- Closes the tail of a small drone, carries its battery and locks it in. Finger and thumb must release it from below.
- Datum: middle of the cap's tail face; X forward, into the drone.
- Cell, glued in: 28 × 9 mm, with a head 27.6 × 6.4 × 2.5 mm at its rear. Two 1.9 mm leads leave rearward at y = −12.6, one above the other.
- Tunnel: mouth at x = 1; 31.8 × 11.3 mm at x = 11.3, where a shoulder stops the cap.
- Wedges on its side walls, 3 mm high at mid height, from x = 8.1 to the shoulder.
- The floor is open between y = ±9.2 as far as x = 19.3. Teeth narrow this to ±8.1, with square front faces at x = 15.35.
- Floor underside z = −7.3; ground z = −13.5.
- Hard landing: 8.4 N on the battery, in any direction.
- 10,000 a year.

The catch must flex at every battery change, so the cap is one PA6 moulding with its springs included. It is drawn along its length.

The body is 31.4 × 10.9 mm, 0.2 mm clear of the tunnel all round, and its front rim tapers to find the way in. Notches in the sides pass the wedges. The tail wall is 0.8 mm thick, with a slot for the leads and low ribs for grip.

Two arms run forward under the body, 0.2 mm inside the teeth. Each has a square barb that hooks 0.7 mm behind its tooth. A square face does not cam open under the 8.4 N, as a sloping one could. The barbs sit 0.15 mm past the teeth, so they always drop in.

Pads on the arms hang to z = −9.85, below the floor, where fingers reach them and the ground does not. Spurs on the pads meet after 1.4 mm each, so a hard pinch cannot overbend the arms.

The model, in CadQuery:

```python
"""Battery cap. Its origin is the middle of its tail face."""

import math
import cadquery as cq

FINE_DRAFT = 0.6
SHUT_DRAFT = 3.5  # edges along which the mould's halves shut on each other
GUIDE_L = 3.2
GUIDE_H = 3
CATCH_Y = 8.1
CAP_L = 11.2
CAP_W = 31.4
CAP_H = 10.9
CAP_WALL = 0.8
POCKET_W, POCKET_H, CAP_NOSE = 29.4, 9.6, 1.2
CATCH_START, CATCH_ROOT, BARB_X, CATCH_TIP = 2.5, 5, 15.5, 18.6  # from the cap's tail face
CATCH_T, CATCH_H, PINCH_H, BARB_OUT, CATCH_GAP = 1.3, 2.6, 4.4, 0.9, 0.2
PINCH_TRAVEL = 1.4  # the pads' spurs then meet, with both barbs free, and take the rest of the pinch
LEAD_Y = -12.6
LEAD_D = 1.9


def lean(height, angle=FINE_DRAFT):
    """How far a drafted face moves sideways over this height."""
    return height * math.tan(math.radians(angle))


def rectangle(plane, x, width, height, radius):
    """A rounded rectangle across the cap, at this distance from its tail face."""
    return cq.Workplane(plane, origin=(x, 0, 0)).rect(width - 2 * radius, height - 2 * radius).offset2D(radius)


def slab(points, y):
    """A side profile (x, z) drawn from -y to y."""
    return cq.Workplane("XZ").polyline(points).close().extrude(y, both=True)


def cap_room():
    """The hollow of the battery cap."""
    return rectangle("ZY", CAP_L, POCKET_H, POCKET_W, 0.6).extrude(CAP_L - CAP_WALL, taper=FINE_DRAFT)


def under_slots():
    """All that lies below the floor of the slots over the catch arms, which falls toward their tips."""
    z = -CAP_H / 2 - 0.03
    return slab([(CATCH_ROOT, z), (CATCH_ROOT + 20, z - lean(20, SHUT_DRAFT)), (CATCH_ROOT + 20, -30), (CATCH_ROOT, -30)], 40)


def cap_slots():
    """The slots over the two catch arms, and the notches that pass the frame's wedges."""
    h, y = CAP_H / 2, CATCH_Y - CATCH_GAP
    length = CATCH_TIP + 1 - CATCH_ROOT
    spread = lean(length, SHUT_DRAFT)
    z0, z1 = -h - 2 - spread, -POCKET_H / 2 + 0.5 + spread
    y0, y1 = y - CATCH_T - 1 - spread, y + BARB_OUT + spread
    over = (
        cq.Workplane("ZY", origin=(CATCH_TIP + 1, (y0 + y1) / 2, (z0 + z1) / 2))
        .rect(z1 - z0, y1 - y0)
        .extrude(length, taper=SHUT_DRAFT)
        .cut(under_slots())
    )
    y0, y1 = POCKET_W / 2 - 0.5, CAP_W / 2 + 1
    beside = (
        cq.Workplane("ZY", origin=(CAP_L + 1, (y0 + y1) / 2, 0))
        .rect(GUIDE_H + 0.8, y1 - y0)
        .extrude(GUIDE_L + 1.3, taper=SHUT_DRAFT)
    )
    return [slot for one in (over, beside) for slot in (one, one.mirror("XZ"))]


def catch_arm():
    """An arm under the battery cap, with a ramp, a square barb, a pad to pinch and a spur that ends the pinch."""
    top, outer = -CAP_H / 2, CATCH_Y - CATCH_GAP
    inner, crest, taper = outer - CATCH_T, outer + BARB_OUT, lean(BARB_X - CATCH_START)
    plan = [(CATCH_START, inner + taper), (BARB_X, inner), (CATCH_TIP, inner + 0.1), (CATCH_TIP, outer - 0.4), (BARB_X + 0.6, crest - 0.02), (BARB_X, crest),
            (BARB_X, outer), (CATCH_START, outer - taper)]
    profile = [(CATCH_START, top + 0.4), (CATCH_START, top + 0.1), (CATCH_ROOT, top - CATCH_H + 0.1), (BARB_X - 5, top - CATCH_H), (BARB_X - 3, top - PINCH_H + 0.1),
               (BARB_X, top - PINCH_H), (CATCH_TIP, top - PINCH_H + 0.1), (CATCH_TIP, top + 0.4)]
    base = cq.Workplane("XY", origin=(0, 0, top - PINCH_H - 1))
    spur = (
        base.center(BARB_X + CATCH_T / 2, (PINCH_TRAVEL + outer) / 2)
        .rect(CATCH_T, outer - PINCH_TRAVEL)
        .extrude(CATCH_H + 1)
    )
    arm = cq.Workplane("XY", origin=(0, 0, top - PINCH_H - 1)).polyline(plan).close().extrude(PINCH_H + 1 - top)
    return arm.union(spur).intersect(slab(profile, 10))


widest = CAP_L - CAP_NOSE
cap = rectangle("ZY", widest, CAP_H, CAP_W, 1.2).extrude(widest, taper=FINE_DRAFT)
cap = cap.union(rectangle("YZ", widest, CAP_W, CAP_H, 1.2).extrude(CAP_NOSE, taper=8))  # the rim's lead-in

arm = catch_arm()
cap = cap.union(arm).union(arm.mirror("XZ"))

for hollow in [cap_room(), *cap_slots()]:
    cap = cap.cut(hollow)

# the way out for the leads, which the cell's glue anchors behind it
lead_slot = cq.Workplane("YZ").center(LEAD_Y, 0).slot2D(2 * LEAD_D + 0.5, LEAD_D + 0.3, 90).extrude(CAP_WALL)
cap = cap.cut(lead_slot)

# grip ribs
ribs = cq.Workplane("YZ").center(1.9, 0).rarray(1.7, 1, 15, 1).rect(0.7, CAP_H - 2.6).extrude(-0.3)
cap = cap.union(ribs)

result = cap
```
